- A floor robot drags this over hard floors to wipe up fine dust, dry or damp. The owner peels it off, washes it and puts it back.
- Datum: centre of the carrier plate; the robot drives forward.
- Carrier plate: 138 × 70 mm, corners of 5 mm, flat below. It floats from 1.5 to 4.5 mm above the floor and presses with 0.26 N in all.
- Hook-and-loop patches, 25 × 25 mm, at 38 mm left and right and 18 mm ahead of centre. Each pair is 2.2 mm thick and lies in a recess of that depth in the plate.
- Free room: 73 mm to each side (wheels), 41 mm behind (air outlets), 46 mm ahead (suction nozzle). The side brushes sweep the floor in circles of 60 mm radius, centred 68 mm left and right and 98 mm ahead.
- Speed up to 0.3 m/s.
- 200,000 a year, plus spares.

With only 0.26 N pressing, the cloth has to pick up dust by its fibres. Needled microfibre felt does that, and since it doesn't fray it needs no hem, so one stroke of a steel-rule die finishes it.

It measures 140 × 72 mm, 1 mm more than the plate all round, so the felt still covers the plate's edge when it is put on slightly askew. It keeps 3 mm from the wheels, 5 from the air outlets and, at its front corners, 2 from the sweep of the side brushes. The corners are rounded by 6 mm, following the plate's.

At 3 mm thick it holds the plate in the middle of its float. The plate can then rise 1.5 mm over a ridge, and sink as the felt packs down or wears.

CAD program (CadQuery, mm):

```python
"""Mop cloth."""

import cadquery as cq

CLOTH_W = 140
CLOTH_L = 72
CLOTH_T = 3

cloth = (
    cq.Workplane("XY")
    .rect(CLOTH_W, CLOTH_L)
    .extrude(CLOTH_T)
    .edges("|Z")
    .fillet(6)
)

result = cloth
```
